Each arm of a toy robot hangs on its own pivot and is swung by a pin that sits in a moving link and slides in a slot of the arm. The link's outer face is the datum. Inward of it is a plain round hole of 4 mm through 5 mm of ABS, where the pin must stay fixed. Outward, the arm lies from 0.5 to 5.5 mm, and its slot is 4.5 mm wide. At every turn of the crank, about 25 a minute, the pin slides some 7 mm along the slot and back, while the arm turns on it. The arm weighs about 2 g, so the push is below 0.1 N, and anything that catches would stop the toy. Two per robot make 200,000 a year, fitted by children.

Barbs would hold the arm on, but they would wedge in a slot, and the arm already has its own pivot. So the sliding end is a plain cylinder of 4.3 mm, with 0.2 mm of play. It ends level with the arm's outer face and has a 0.4 mm chamfer to find the slot.

The other end is a hexagon, 4.08 mm over corners and 4.5 mm long. Its corners bite into the round hole and hold the pin without straining the link's boss. A 5.6 mm collar between the two is 0.4 mm thick. It stops the pin at the right depth and stays 0.1 mm clear of the arm.

I choose acetal because it slides on ABS without grease. The pin is moulded lying down, with the parting through two corners of the hexagon. A shallow slit, 1.5 mm deep, crosses its outer end.

The part in FreeCAD (millimetres):

```python
"""Drive pin. It turns and slides in the arm's slot, and so is round to its end, without barbs."""

import math
import FreeCAD as App
import Part
from FreeCAD import Vector

hole_d = 4
thick = 5
wall = 1.5
edge = 0.4
gap = 0.5                           # a pin's collar between two beams
grip = 0.08
pin_leg = 4.5
collar_d = 5.6
pin_slit = 1.3
slit_root = 0.5


def polar(length, angle, start=(0, 0)):
    return start[0] + length * math.cos(math.radians(angle)), start[1] + length * math.sin(math.radians(angle))


def heading(a, b):
    return math.degrees(math.atan2(b[1] - a[1], b[0] - a[0]))


drive_pin_d = 4.3


def turn(profile):
    """A profile of (radius, height), revolved about the Z axis."""
    points = [Vector(x, 0, z) for x, z in profile]
    face = Part.Face(Part.makePolygon(points + points[:1]))
    return face.revolve(Vector(0, 0, 0), Vector(0, 0, 1), 360)


def hexagon(corners, z):
    points = [Vector(*polar(corners / 2, 60 * k), z) for k in range(6)]
    return Part.Face(Part.makePolygon(points + points[:1]))


def peg(length=pin_leg, hole=hole_d):
    """The kit's hexagon peg. It grips a round hole with its corners, which crush a little and so spare the hole's wall."""
    leg = hexagon(hole + grip, -length).extrude(Vector(0, 0, length))
    end_edges = [e for e in leg.Edges if e.CenterOfMass.z < -length + 0.001]
    return leg.makeChamfer(hole / 10, end_edges)


def slit(width, tip, depth):
    """A slit along Y with draft and a rounded root."""
    floor = width / 2 - depth * math.tan(math.radians(0.6)) - slit_root
    centre, top = (floor, tip - depth + slit_root), (width / 2, tip + 0.1)
    # the side touches the root's arc at this angle
    touch = heading(centre, top) - math.degrees(math.acos(slit_root / math.dist(centre, top)))
    side = [polar(slit_root, -90, centre), polar(slit_root, (touch - 90) / 2, centre), polar(slit_root, touch, centre), top]
    a, b, c, d = [Vector(x, -hole_d, z) for x, z in side]
    e, f, g, h = [Vector(-x, -hole_d, z) for x, z in side[::-1]]
    wire = Part.Wire([
        Part.Arc(a, b, c).toShape(),
        Part.LineSegment(c, d).toShape(),
        Part.LineSegment(d, e).toShape(),
        Part.LineSegment(e, f).toShape(),
        Part.Arc(f, g, h).toShape(),
        Part.LineSegment(h, a).toShape(),
    ])
    return Part.Face(wire).extrude(Vector(0, 2 * hole_d, 0))


def pin_collar(body_length, journal):
    """A pivot pin's outline from the axis round its collar to the journal."""
    return [(0, body_length - gap), (collar_d / 2, body_length - gap), (collar_d / 2, body_length - 0.1), (journal / 2, body_length - 0.1)]


r, tip = drive_pin_d / 2, gap + thick
part = turn(pin_collar(gap, drive_pin_d) + [(r, tip - edge), (r - edge, tip), (0, tip)])
part = part.fuse(peg()).removeSplitter()
part = part.cut(slit(pin_slit, tip, wall))

result = part
Part.show(result)
```
